- One of two identical fingers of an underwater gripper. The second is turned half round the gripper's centreline.
- Datum: the finger's pivot, x ahead, y outward. The centreline lies at y = -26.
- Pivot: 12 mm pin between cheeks 41 apart, in two bushes 14 outside and 15 long.
- Drive: a cross pin on the centreline moves 6.5 mm either side of x = 0. It carries a slider block per finger, 22 x 20 x 13.5, on either side of a 12 mm tongue. Pulling back shuts the jaw, with 8 kN per finger.
- Grips 19 mm round handles and a 20 mm grab bar about 55 ahead, and pipe as well. Opens 28°.
- A wall stands 38 behind the pivot.
- Every grip is a full-force stall, in sea water.
- Eight a year.

Each grip loads the tail fully, so I start there. The slider pushes with about 8.2 kN, 12 mm beyond the slot's floor. On a prong 16 wide and 13.5 thick that is some 170 MPa, more in the corner. Annealed 316 would have little left for thousands of stalls. 17-4PH in condition H1150 has ample strength and is machined as bought.

The tail is a fork with a 22.1 slot, set at half the 28° swing, so the slider works evenly to either side. It is 13.5 thick and lies at one side of the finger, which leaves the other side to the tongue and the partner's tail.

The body is 40 thick, to fill the cheeks. A V with its root 55 ahead closes with its twin on 17 mm, so a 19 mm handle is always pinched. Beyond it a wider V with a hooked tip keeps pipe from slipping out. All of it mills from a block in two set-ups.

The model, in OpenSCAD:

```openscad
/*
Finger. About its pivot: X ahead, Y outward, the pin along Z. Its forked tail lies on one side of the piston's tongue.

A V grips handles of 17 to 30; a second, wider one with a hooked tip holds pipe.
*/

$fn = 192;
eps = 0.01;

WRIST_TO_SPIN = 180;
SPIN_TO_GRIP = 160;
JAW_PIVOT = [284, 26];
JAW_GAP = 41;
JAW_SWING = 28;
FINGER_L = 108;
FINGER_BORE = 14;
TONGUE = 12;
SLIDER = [22, 20];
PRONG_W = 16;
HANDLE_MIN = 17;
BAIL_D = 20;

GRIP_AT = WRIST_TO_SPIN + SPIN_TO_GRIP - JAW_PIVOT[0];  // from a finger's pivot
NOTCH = HANDLE_MIN / sqrt(2);  // the depth of its V
BAR_SEAT = JAW_PIVOT[1] - NOTCH + BAIL_D / sqrt(2);  // how far inside the pivot the grab bar's middle lies, when it sits in the V
NOTCH_AT = sqrt(pow(GRIP_AT, 2) + pow(JAW_PIVOT[1], 2) - pow(BAR_SEAT, 2));
TAIL_T = JAW_GAP / 2 - TONGUE / 2 - 1;
TAIL_L = 35;
SLOT_FLOOR = 15;

face = 0.05 - JAW_PIVOT[1];
half = JAW_GAP / 2 - 0.5;
slot = SLIDER[0] / 2 + 0.05;
apex = NOTCH - JAW_PIVOT[1];
wide = slot + PRONG_W;
tip = slot + PRONG_W / 2;

function polar(radius, degrees) = radius * [cos(degrees), sin(degrees)];

function turned(points, degrees) =
    [for (p = points) [p[0] * cos(degrees) - p[1] * sin(degrees),
                       p[0] * sin(degrees) + p[1] * cos(degrees)]];

function xy(p) = [p[0], p[1]];
function unit(v) = v / norm(v);

// The arc that rounds corner p between its neighbours a and b.
function rounded(a, p, b, radius) =
    let (u = unit(a - p),
         v = unit(b - p),
         h = acos(u * v) / 2,
         centre = p + unit(u + v) * radius / sin(h),
         from = p + u * radius / tan(h) - centre,
         start = atan2(from[1], from[0]),
         sweep = sign(cross(-u, v)) * (180 - 2 * h),
         steps = max(2, ceil($fn * abs(sweep) / 360)))
    [for (i = [0 : steps]) centre + polar(radius, start + sweep * i / steps)];

// A polygon; a third number rounds that corner.
module outline(points) {
    n = len(points);
    polygon([for (i = [0 : n - 1])
        let (p = points[i])
        each len(p) > 2
            ? rounded(xy(points[(i + n - 1) % n]), xy(p), xy(points[(i + 1) % n]), p[2])
            : [p]]);
}

grip = [
    [38, face],
    [NOTCH_AT + face - apex, face],
    [NOTCH_AT, apex, 3.5],
    [NOTCH_AT + 8, apex - 8],
    [88, face + 13, 6],
    [101, face],
    [FINGER_L, face]
];

fork = turned([
    [-8, 8],
    [-wide, -8],
    [-wide, -SLOT_FLOOR - 4],
    [-tip, -TAIL_L],
    [tip, -TAIL_L]
], -JAW_SWING / 2);

module body() {
    cylinder(r = 12, h = 2 * half, center = true);
    linear_extrude(height = 2 * half, center = true)
        outline([polar(11.9, -60), [10, -8, 7], [29, -8, 7], each grip,
                 [FINGER_L, -6, 6], [60, 12, 40], [0, 12]]);
}

module tail() {
    translate([0, 0, half - TAIL_T])
        linear_extrude(height = TAIL_T)
            outline([each fork, [21, face, 6], [40, face], [40, 0]]);
}

module tail_slot() {
    translate([0, 0, half - TAIL_T - eps])
        rotate([0, 0, -JAW_SWING / 2])
            linear_extrude(height = TAIL_T + 2 * eps)
                outline([[-slot, -50], [slot, -50], [slot, -SLOT_FLOOR, 3.5], [-slot, -SLOT_FLOOR, 3.5]]);
}

difference() {
    union() {
        body();
        tail();
    }
    tail_slot();
    cylinder(d = FINGER_BORE, h = 2 * half + 2 * eps, center = true);
}
```
